The fruit container rolls onto the carrier lengthwise and must not tip off sideways. Four keepers on the carrier's flat steel top guide it and hold it down.

Take the carrier's top as zero height, and measure widths from the centreline. Along each side of the container runs a 3 mm steel lip, 18 to 21 mm up. Its free edge is 154 mm out and points inward; at 181 mm it turns up into the container's rail. The container's floor passes 46 mm up. The lip needs a little play all round, because it is pushed in by hand, often with dirt on it.

A 500 N push at the rim of the empty container lifts each of two keepers with about 400 N. 400 keepers a year.

A hook that reaches over the lip is simply an angle: one laser-cut strip of 4 mm S355 with a single bend, welded to the carrier along its foot.

The upright's outer face is 152 mm from the centreline, 2 mm inside the lip's edge, so it also guides the container sideways. The top arm's underside is at 24 mm, 3 mm over the lip. That is enough for dirt, yet the container can hardly lift. The arm reaches out to 174 mm, which covers 20 mm of the lip and stays 7 mm clear of where it turns up. At 28 mm high, the keeper passes well under the container's floor.

It is 120 mm long, which steadies the lip as it slides. With 400 N right at the arm's tip, 22 mm out, the bend sees only 27 MPa.

The model, in CadQuery:

```python
"""Keeper. Stands on the carrier; it guides a rail's lip and holds it down."""

import cadquery as cq

T = 3
GUIDE_T = 4
CARRIER_HALF = 180
RAIL_LIP_X = 154
KEEPER_X = RAIL_LIP_X - 2
KEEPER_L = 120
KEEPER_H = 28
KEEPER_TIP = CARRIER_HALF - 2 * T

back = KEEPER_X - GUIDE_T
bend = 2 * GUIDE_T  # outside radius; the inside radius is the thickness

keeper = (
    cq.Workplane("XZ")
    .moveTo(KEEPER_TIP, KEEPER_H)
    .lineTo(back + bend, KEEPER_H)
    .tangentArcPoint((back, KEEPER_H - bend), relative=False)
    .lineTo(back, 0)
    .lineTo(KEEPER_X, 0)
    .lineTo(KEEPER_X, KEEPER_H - bend)
    .tangentArcPoint((back + bend, KEEPER_H - GUIDE_T), relative=False)
    .lineTo(KEEPER_TIP, KEEPER_H - GUIDE_T)
    .close()
    .extrude(KEEPER_L / 2, both=True)
)

result = keeper
```
